Close the open side of a robot's cable duct, so that oil mist stays out and a fitter can still get at the leads.

The duct's rim is flat. With x from the centre of its round end, it runs from x = −262 to +41 and is 82 mm wide; the round end has 41 mm radius and the other corners 14 mm. The rim is 8 mm wide and carries a 1 mm nitrile gasket, to be squeezed to 0.8 mm.

M3 threads, 7 mm deep, lie in pairs at these x and ± distances from the centreline: −255, 34; −190, 37; −125, 37; −60, 37; 5, 36.5; 32, 18.5.

Plugs inside come within 0.5 mm of the rim's level, so nothing may reach inward. The duct moves with the arm, and every gram counts a little. 600 a year.

With plugs right up to the rim, the lid has to be flat: no lip, no stiffening bead. A flat outline with twelve holes is a laser-cut blank, here in 5052 aluminium sheet, painted after its edges are broken.

The sheet is 2 mm thick. The screws are 65 mm apart along the sides, and between them the lid alone has to press the gasket down, so I don't go thinner. It weighs about 303 × 82 × 2 mm × 2.7 g/cm³ = 134 g, less the rounded corners.

The outline follows the rim exactly, so no edge stands proud to catch on anything. The holes are 3.4 mm for M3. At 37 mm from the centreline they leave 2.3 mm of sheet outside them. An M3 × 8 screw then has 8 − 2 − 0.8 = 5.2 mm in its thread, short of the 7 mm depth.

The part in build123d (millimetres):

```python
"""Cable arm lid. The centre of its round end lies at x = 600, and z = 0 is the side on the gasket."""

from math import acos, sin, tan
from typing import NamedTuple
from build123d import *

FOREARM_LENGTH = 600
CLEAR = {2: 2.4, 2.5: 2.9, 3: 3.4, 4: 4.5, 5: 5.5, 6: 6.6, 8: 9, 10: 11, 12: 13.5, 16: 20}
LID_T = 2
DUCT_FROM = 338
DUCT_HALF = 41
DUCT_LID_SCREW, DUCT_LID_SCREWS = 3, ((345, 34), (410, 37), (475, 37), (540, 37), (605, 36.5), (632, 18.5))


def above_and_below(spots):
    return [(x, side * y) for x, y in spots for side in (1, -1)]


def box_corners(x0, y0, x1, y1, radius=0):
    return [(x0, y0, radius), (x1, y0, radius), (x1, y1, radius), (x0, y1, radius)]


def outline(corners, plane=Plane.XY):
    """A face from corners (x, y) or (x, y, radius)."""
    runs = []
    for before, corner, after in zip([corners[-1], *corners], corners, [*corners[1:], corners[0]]):
        here, radius = Vector(*corner[:2]), corner[2] if len(corner) > 2 else 0
        a, b = (Vector(*before[:2]) - here).normalized(), (Vector(*after[:2]) - here).normalized()
        half = acos(max(-1, min(1, a.dot(b)))) / 2
        reach = radius / tan(half)
        runs.append((here + a * reach, here + (a + b).normalized() * (radius / sin(half) - radius) if radius else None, here + b * reach))
    edges = []
    for (start, middle, end), following in zip(runs, [*runs[1:], runs[0]]):
        if middle is not None:
            edges.append(Edge.make_three_point_arc(start, middle, end))
        if (following[0] - end).length > 1e-6:
            edges.append(Edge.make_line(end, following[0]))
    return plane * Face(Wire(edges))


def level(z):
    """Seen from above: x, y."""
    return Plane.XY.offset(z)


def pad(corners, plane, height, mode=Mode.ADD):
    """Extrudes an outline along the plane's normal."""
    extrude(outline(corners, plane), amount=height, dir=plane.z_dir, mode=mode)


DUCT = [(DUCT_FROM, -DUCT_HALF, 14), *box_corners(0, -DUCT_HALF, FOREARM_LENGTH + DUCT_HALF, DUCT_HALF, DUCT_HALF)[1:3], (DUCT_FROM, DUCT_HALF, 14)]


class Blank(NamedTuple):
    thickness: float
    corners: list
    holes: list  # (x, y, diameter)
    windows: list = []
    taps: list = []  # (x, y, thread), drilled after cutting


def sized(spots, d):
    return [(x, y, d) for x, y in spots]


DUCT_BLANK = Blank(LID_T, DUCT, sized(above_and_below(DUCT_LID_SCREWS), CLEAR[DUCT_LID_SCREW]))
blank = DUCT_BLANK

with BuildPart() as piece:
    pad(blank.corners, level(0), blank.thickness)
    for window in blank.windows:
        pad(window, level(0), blank.thickness, Mode.SUBTRACT)
    for x, y, d in [*blank.holes, *blank.taps]:
        with Locations((x, y)):
            Hole(d / 2)

result = piece.part
```
